- Job: on a powered roller bed, keep the two plates that hang the cross shaft from being bent by the gearmotor's reaction.
- Datum: the shaft's axis, midway between the plates.
- Plates: inner faces 592 mm either side, 12 mm thick, welded under 5 mm rails. Each reaches 160 mm behind the axis, 55 below and 78 above.
- Reaction: 2.4 kN up or down at the peak, on a post outside one plate, 125 mm behind the axis and level with it. It acts 42 mm out from the plate's face.
- Keep clear: near each plate a chain rises from the shaft, leaning 38.6 degrees from vertical toward the rear, 34 mm to either side of its centre line. Bearing nuts reach 71 mm behind the axis.
- Indoors, dusty.
- 12 a year.

The plate carries the reaction up to the rail in its own middle plane, 6 mm in from its face, so the moment is 2.4 kN x 48 mm, about 115 N m. Left alone, the plate would pass it to the thin rail as twist. A straight member between the plates, in line with the post, takes it directly.

I use S235 box section, 60 x 60 x 3, sawn square to 1,184 mm so that it fits between the inner faces and is welded all round. Its section modulus is about 11,700 mm³, so the stress is only 10 MPa. The 60 mm depth matters more for the weld, where the moment becomes a pull of about 1.9 kN along the top or bottom edge.

Centred 125 mm behind the axis, the tube ends 5 mm inside the plate's rear edge, which leaves a ledge for the weld. Its front corner passes about 21 mm from the chain. It needs no holes, and is coated with the frame after welding.

The model, in CadQuery:

```python
"""Hanger tie. Joins the hangers in line with the torque post, and takes its bending moment off the rails.

Drawn upright on its own centre line, with one end on z = 0. In place it lies level, parallel to the shaft and 125 behind its axis.
"""

import cadquery as cq

LEG = (60, 60, 3)
HANGER_X = 592
length = 2 * HANGER_X

w, h, wall = LEG
tube = cq.Workplane("XY").rect(w, h).extrude(length).edges("|Z").fillet(2 * wall)
bore = (
    cq.Workplane("XY")
    .rect(w - 2 * wall, h - 2 * wall)
    .extrude(length)
    .edges("|Z")
    .fillet(wall)
)

result = tube.cut(bore)
```
